One end of a dividers' adjusting screw is held by this post, which stands on a flat steel leg and has to swivel in it by 28 degrees as the legs open. The leg is 2.81 mm thick over its plating, with a 4.5 mm hole. The M4 x 0.7 screw lies 5.7 mm above the leg's upper face, square to the post's axis, and enters from the side of the other leg. It must not turn or come out. When shut, the nearest neighbour on that side is 5.9 mm from the post's axis. There is 15 mm of room above the leg and 5 mm below it. Normal pull along the screw is 12 N; a user who forces the adjustment makes it 230 N. Make 6,000 a year, for use with damp hands.

The post has to be held in the leg for good and still turn. I give it a shank of 4.44 mm, 2.86 mm long, so it is 0.05 mm longer than the leg is thick. Below it, a hollow tail of 3.1 mm is rolled over an M3 washer, which seats on the shank's shoulder and not on the leg. Rolling needs a ductile brass, so the post is turned from C260.

The body is 7.8 mm in diameter and 10 mm high. That leaves 2 mm to the neighbour and room for a blind cross hole: tapped 5.75 mm deep, drilled 6.8 mm, with 1 mm of wall behind it on the axis. The screw is run home into the tap's lead, with threadlocker. Forcing gives 230 x 5.7 = 1,310 N mm at the leg's face. The shank alone would see about 153 MPa, and the body's wide shoulder shares it.

CAD program (CadQuery, mm):

```python
"""Anchor post."""

from math import radians, tan
import cadquery as cq

LEG_T = 2.8
POST_HOLE = 4.5
PLAY = 0.06  # between faces that run
POST_D, POST_H, SCREW_HEIGHT = 7.8, 10, 5.7
SHANK_D, SHANK_LENGTH = POST_HOLE - PLAY, LEG_T + PLAY  # free to swivel in the leg
WASHER_T = 0.5
TAIL_D, TAIL_BORE, DRILL_POINT = 3.1, 2.1, 118
RIM_D, RIM_H, RIM_R = 4.6, 0.6, 0.5
ANCHOR_DRILLED, ANCHOR_TAPPED = 6.8, 5.75
THREAD_D = 4
TAP_DRILL = 3.3
EDGE = 0.3
TAIL_POINT = TAIL_BORE / 2 / tan(radians(DRILL_POINT / 2))
CROSS_HOLE = cq.Workplane("ZX", origin=(0, POST_D / 2, SCREW_HEIGHT))


def turned_post(tail):
    """A post as it is turned, with a tail of that length."""
    return (
        cq.Workplane("XY")
        .circle(POST_D / 2)
        .extrude(POST_H)
        .edges("%CIRCLE")
        .chamfer(EDGE)
        .faces("<Z")
        .workplane()
        .circle(SHANK_D / 2)
        .extrude(SHANK_LENGTH)
        .faces("<Z")
        .workplane()
        .circle(TAIL_D / 2)
        .extrude(tail)
    )


def riveted_post():
    drill_point = cq.Solid.makeCone(
        TAIL_BORE / 2, 0, TAIL_POINT, pnt=cq.Vector(0, 0, -SHANK_LENGTH)
    )
    return (
        turned_post(WASHER_T)
        .faces("<Z")
        .workplane()
        .circle(RIM_D / 2)  # the rolled rim
        .extrude(RIM_H)
        .faces("<Z")
        .workplane()
        .hole(TAIL_BORE, WASHER_T + RIM_H)
        .cut(cq.Workplane(obj=drill_point))
        .faces("<Z")
        .edges()
        .fillet(RIM_R)
    )


result = (
    riveted_post()
    .copyWorkplane(CROSS_HOLE)
    .hole(THREAD_D, ANCHOR_TAPPED)
    .copyWorkplane(CROSS_HOLE)
    .hole(TAP_DRILL, ANCHOR_DRILLED)
)
```
